- Housing for the battery and electronics of a powered glove, carried on a strap or set on a table. Dry rooms, some dust. 20 a year.
- Battery: 96 x 34 x 13 mm, with two foam pads 3 mm thick on top, and a plug socket of 10.2 x 10 x 5.2 mm beside its end. It must not slide.
- Controller board: 96 x 51 mm, M2.5 screws at 88 x 43 mm. It lies over the battery with a guard between; the guard's underside is 17 mm above the box's base. Plugs and cable bends need 15 mm over the board, which is at 23.4 mm.
- Lid: a flat plate with M2.5 screws at 127 x 43 mm, on a 4 mm foam seal that should be squeezed to 2.5 mm.
- One end: rocker switch (cut-out 19.2 x 13 mm, 20 mm deep from the wall's outer face), charging jack (8 mm thread), and a cable grommet for a 12 mm notch in a 2 mm wall. The cable must lift out with its plugs on.
- One long side: a USB opening of 12 x 9 mm. Its middle is 1.3 mm above the board's top and 27 mm from the board's middle, away from the switch. 14 mm further on, a 3 mm hole holds the tether of the port cover.
- Other long side: a charger module of 20 x 16 x 4 mm, glued to the inside of the wall near the switch.
- Room: 170 x 80 x 55 mm with lid and strap.

At 20 a year a printed box needs no tooling, and posts, stops and windows come with it. I print it in PETG on its floor, with supports only in the windows.

It measures 142 x 57 x 38 mm with 2 mm walls. The inner width of 53 mm leaves 1 mm on each side of the board. The length holds the battery and, at one end, about 36 mm for switch, jack, charger and sockets.

Four posts rise to 17 mm and carry guard and board. They merge with the side walls and stand 1.2 mm clear of the battery. Low ribs at the battery's ends, and beside its socket, stop them from sliding along the box. Across it the posts alone would leave the battery 1.2 mm on each side, so the guard holds it down: there are 2 mm between them, and the 3 mm foam pads are squeezed to that. The socket is glued to the floor, because the ribs don't take the push and pull of its plug.

Corner pillars take the lid's threaded inserts. Their bosses stand 2.5 mm above the rim, so the screws pull the lid down to a fixed gap and can't crush the foam. The grommet's notch is open to the rim, which lets the cable lift out with its plugs.

The part in CadQuery (millimetres):

```python
"""Box."""

import math
import cadquery as cq

BOX_L = 142
BOX_W = 57
BOX_H = 38
BOX_WALL = 2
BOX_CORNER = 2
LID_SCREWS = (127, 43)
POST_R = 3.7
LID_GAP = 2.5
LID_Z = BOX_H + LID_GAP
INSERT_D = 3.5
INSERT_L = 5
PACK = (96, 34, 13)
PACK_X = 15
GUARD_Z, GUARD_T, GUARD_LIFT = 17, 1.6, 3.2  # a plate between the pack and the board, whose longest tails stand out 2
PACK_SOCKET = (10.2, 5.2, 10)
PACK_SOCKET_AT = (-46, 10)
MAIN_BOARD, MAIN_BOARD_AT, MAIN_HOLES = (96, 51, 1.6), (10.5, 0, GUARD_Z + GUARD_T + GUARD_LIFT), (88, 43)
USB_X = 27
SWITCH_AT, GROMMET_AT, JACK_AT = (-9.5, 18), (8, 32), (8, 12)  # y and z in the near end
SWITCH_CUT = (19.2, 13)
GROMMET_NOTCH = 12
JACK_HOLE = 8.2
USB_WINDOW = (12, 9)
COVER_STUD_X, COVER_STUD_D = 14, 3  # of the port cover's tether


def lid_screws():
    return [(x * LID_SCREWS[0] / 2, y * LID_SCREWS[1] / 2) for x in (-1, 1) for y in (-1, 1)]


def board_screws():
    return [(MAIN_BOARD_AT[0] + x * MAIN_HOLES[0] / 2, y * MAIN_HOLES[1] / 2) for x in (-1, 1) for y in (-1, 1)]


def near_end(y, z):
    """On the box's near end, z outward."""
    return cq.Workplane(cq.Plane(origin=(-BOX_L / 2, y, z), xDir=(0, 0, 1), normal=(-1, 0, 0)))


USB_PORT = cq.Plane(
    origin=(MAIN_BOARD_AT[0] + USB_X, BOX_W / 2, MAIN_BOARD_AT[2] + MAIN_BOARD[2] + 1.3),
    xDir=(1, 0, 0),
    normal=(0, 1, 0),
)  # z outward


def notch(width):
    """A U about the harness, open to the box's rim, which lies toward x."""
    rim = BOX_H - GROMMET_AT[1]
    return (
        near_end(*GROMMET_AT)
        .moveTo(rim, -width / 2)
        .lineTo(0, -width / 2)
        .threePointArc((-width / 2, 0), (0, width / 2))
        .lineTo(rim, width / 2)
        .close()
        .extrude(-BOX_WALL)
    )


def cavity():
    """The room inside the walls, less the posts in its corners."""
    floor = cq.Workplane("XY", origin=(0, 0, BOX_WALL))
    posts = (
        floor.pushPoints([(x + math.copysign(POST_R, x), y + math.copysign(POST_R, y)) for x, y in lid_screws()])
        .rect(4 * POST_R, 4 * POST_R)
        .extrude(BOX_H - BOX_WALL)
        .edges("|Z")
        .fillet(POST_R)
    )
    return floor.rect(BOX_L - 2 * BOX_WALL, BOX_W - 2 * BOX_WALL).extrude(BOX_H - BOX_WALL).cut(posts)


box = (
    cq.Workplane("XY")
    .rect(BOX_L, BOX_W)
    .extrude(BOX_H)
    .edges("|Z")
    .fillet(BOX_CORNER)
    .faces("<Z")
    .chamfer(0.4)
    .cut(cavity())
)

box = box.union(
    cq.Workplane("XY")
    .pushPoints([(x, y + math.copysign(0.9, y)) for x, y in board_screws()])
    .rect(2 * POST_R - 0.6, 2 * POST_R + 1)
    .extrude(GUARD_Z)
)
box = box.union(  # stops for the battery
    cq.Workplane("XY")
    .pushPoints([(PACK_X + way * (PACK[0] / 2 + 1.3), 0) for way in (-1, 1)])
    .rect(1.8, PACK[1] / 2)
    .extrude(BOX_WALL + 5)
)
box = box.union(  # cradle of its socket
    cq.Workplane("XY")
    .pushPoints(
        [(PACK_SOCKET_AT[0] + way * (PACK_SOCKET[0] / 2 + 1.1), PACK_SOCKET_AT[1] - PACK_SOCKET[2] / 2) for way in (-1, 1)]
    )
    .rect(1.8, PACK_SOCKET[2])
    .extrude(BOX_WALL + 5)
)
box = box.union(
    cq.Workplane("XY", origin=(0, 0, BOX_H)).pushPoints(lid_screws()).circle(INSERT_D).extrude(LID_GAP)
)

for screws, top in ((lid_screws(), LID_Z), (board_screws(), GUARD_Z)):
    box = box.cut(
        cq.Workplane("XY", origin=(0, 0, top)).pushPoints(screws).circle(INSERT_D / 2).extrude(-(INSERT_L + 2))
    )

box = box.cut(near_end(*SWITCH_AT).rect(*SWITCH_CUT).extrude(-BOX_WALL))
box = box.cut(near_end(*JACK_AT).circle(JACK_HOLE / 2).extrude(-BOX_WALL))
box = box.cut(notch(GROMMET_NOTCH))  # the harness lifts out with its plugs on

# passes the body of a USB Micro-B plug
box = box.cut(cq.Workplane(USB_PORT).rect(*USB_WINDOW).extrude(-BOX_WALL).edges("|Y").fillet(2))
box = box.cut(cq.Workplane(USB_PORT).center(COVER_STUD_X, 0).circle(COVER_STUD_D / 2).extrude(-BOX_WALL))

result = box
```
